To tension a robot's rubber track, its front wheel moves fore and aft on a fork. This part guides the fork and takes the tensioning screw.

Positions are rearward from the wheel's axle at its middle setting.

- Front: it joins the fork's crosspiece, a tube 31.75 square and 62.5 long that lies across the fork, with its rear face at 95.8.
- Guide: a fixed square steel tube with a 32.5 bore before galvanising, from 125 to 255.
- Screw: M16, from behind, pushing on this part's rear end. It can reach forward to 209.
- Travel: 16 forward, 22 back, set by hand when the track wears or is changed.
- Loads: 3.6 kN along the guide; 1.3 kN upward at the axle when the robot's nose climbs a step.
- The fork is hot-dip galvanised after welding. Salt water, sand.
- 80 a year.

Solid square bar suits this best. The screw pushes straight on its end, where a tube would need a plug, and there is no hollow for zinc or salt water to lodge in. It is S235, 31.75 square, sawn to length and welded to the crosspiece.

The 32.5 bore leaves 0.75 in all, which still slides after both parts have their zinc.

The length is 129, so the rear end lies at 225. The screw, reaching to 209, can then push it the full 16 forward. With the wheel right back the end is at 247, still 8 inside the guide. At the forward setting 84 of the bar remains in the guide.

That setting is also the worst for bending: 1.3 kN at 141 from the guide's mouth is about 183 N·m, or 34 MPa. The 2 mm corner radius clears the guide's inner corners.

The model, in OpenSCAD:

```openscad
// Slide bar. It lies along x with its middle at the origin, 160.4 behind the wheel's axle; +x is rearward.
// BRIDGE_Y (the crosspiece's front face) and SLIDE_END are measured from the robot's nose, 345 ahead of the axle.

$fn = 96;

SLIDE = 31.75;
SLIDE_R = 2;
BRIDGE_Y = 409;
SLIDE_END = 570;

long = SLIDE_END - BRIDGE_Y - SLIDE;

rotate([90, 0, 90])
    linear_extrude(long, center = true)
        offset(r = SLIDE_R)
            square(SLIDE - 2 * SLIDE_R, center = true);
```
